We need a spacer that lets a spanner reach the lock nut of a test rod.

The rod has an M4 thread and screws into the centre of a moving steel mass, whose top face is z = 0. That face has a round seat, 11.0 mm across and 2.54 mm deep, to centre your piece. The nut, 7 mm across flats, bears on your top face and pushes down with up to 122 N; pull goes through the rod's thread.

A fixed steel tube surrounds all this, with its rim at z = 2.54. The mass swings ±1 mm, and the nut must stay above the rim throughout. A rubber ring of 30.6 mm bore stands 1.27 mm above the steel face and must not be touched. Keep the top below z = 8. The piece rides on the mass, so it should be light. It reaches about 71 °C. Quantity: three a year.

Only compression passes through this piece, so printed ABS will do, and it weighs under 2 g. The nut's face bears on about 13 mm², so 122 N presses with 9 MPa. Tightening presses harder: 1 N·m, an easy pull on a spanner, puts about 1250 N on an M4 nut, which is over 90 MPa and crushes ABS. So a steel washer 12 mm across and 1 mm thick must go under the nut, and the nut is tightened to 0.2 N·m. That gives about 250 N, enough to keep the joint closed against 122 N, and 2.5 MPa on the plastic. Creep under a tightened nut at 71 °C is still the point to watch: check the torque before each run.

The disc is 3.81 mm high. The nut then sits 1.27 mm above the rim at rest and still 0.27 mm above it at the bottom of the swing; the washer adds 1 mm to both. At 22.86 mm across, the disc clears the rubber by 3.9 mm a side.

A stem 10.65 mm across centres it in the seat, with 0.35 mm on the diameter for glue. The stem is 2.03 mm long, half a millimetre short of the seat's floor, so the disc lands on the steel and not on its stem.

I print it top face down: the nut's face comes out flat and the stem needs no support. The hole is then drilled to 4.2 mm to pass the rod freely. That leaves the rod 0.1 mm a side, while the stem can sit 0.17 mm off centre in its seat. So glue the piece with a greased M4 rod screwed in through it, which centres the hole and keeps glue out of the thread.

The model, in CadQuery:

```python
"""Cap. Printed spacer between the bobbin and a test rod's nut. The face that sits on the bobbin is at z = 0."""

import cadquery as cq

INCH = 25.4
CAP_SEAT_D = 11.0
PRINT_PLAY = 0.35  # on the diameter of printed pilots; the epoxy fills it
PRINT_CHAMFER = 0.3
CAP_D = 0.9 * INCH
CAP_H = 0.15 * INCH
CAP_STEM_D = CAP_SEAT_D - PRINT_PLAY  # glued in the bobbin
CAP_STEM_H = 0.08 * INCH
ROD_HOLE_D = 4.2  # passes the M4 test rod, whose lock nut bears on the cap

cap = (
    cq.Workplane("XY")
    .circle(CAP_D / 2)
    .extrude(CAP_H)
    .faces("<Z")
    .workplane()
    .circle(CAP_STEM_D / 2)
    .extrude(CAP_STEM_H)
    .faces("<Z or >Z")
    .edges()
    .chamfer(PRINT_CHAMFER)
    .faces(">Z")
    .workplane(origin=(0, 0, 0))
    .hole(ROD_HOLE_D)
)

result = cap
```
